The octagonal foot of a small cabinet, 370 mm across flats, is a plywood deck let into eight mitred solid-wood rails, all sanded level. This part covers that upper face, which is finished in gloss black and must not show the joints beneath. A drum 275 mm in diameter stands on its middle and presses with the table's upper weight and up to 500 N. Four M6 bolts pass through it into 7.5 mm holes in the deck, on a 180 mm circle about the centre, the first 30 degrees from the middle of one flat. It lives in heated rooms, and 60 are needed a year.

Lacquer alone would let every mitre and the edge of the deck show as a line once the wood moves with the seasons. One continuous skin over all of them is the cure. I use maple veneer, 0.6 mm thick; its fine, even grain suits a polished black surface. The drum only presses on it, so it needs no strength of its own.

It is laser-cut oversize from spliced leaves, glued down, then trimmed flush with the rails to 370 mm across flats. Cutting it to size first would mean lining up eight edges in wet glue. The four bolt holes are made after laying, at the deck's own 7.5 mm, so they line up with the holes below and leave the M6 bolts 0.75 mm all round.

The model, in CadQuery:

```python
"""Plinth veneer."""

import math

import cadquery as cq

VENEER = 0.6
SIDES = 8
MITRE = 180 / SIDES
PLINTH_FLATS = 370
SEAM_AT = -45
DOOR_SPAN = 150  # degrees of the drum's round that its door takes up
JAMB_AT = 180 - DOOR_SPAN / 2  # from the middle of the drum's back to the door's edge
BACK_AT = SEAM_AT + JAMB_AT
BOLT_CIRCLE = 180
PLINTH_BOLT_AT = 2 * BACK_AT  # the first hole, 120 degrees from +x; the middle of a flat lies at 90
TNUT_HOLE = 7.5

corner_radius = PLINTH_FLATS / 2 / math.cos(math.radians(MITRE))
corner_angles = [math.radians(MITRE + i * 360 / SIDES) for i in range(SIDES)]
corners = [
    (corner_radius * math.cos(a), corner_radius * math.sin(a)) for a in corner_angles
]

result = (
    cq.Workplane("XY")
    .polyline(corners)
    .close()
    .extrude(VENEER)
    .faces(">Z")
    .workplane(origin=(0, 0, 0))
    .polarArray(BOLT_CIRCLE / 2, PLINTH_BOLT_AT, 360, 4)
    .hole(TNUT_HOLE)
)
```
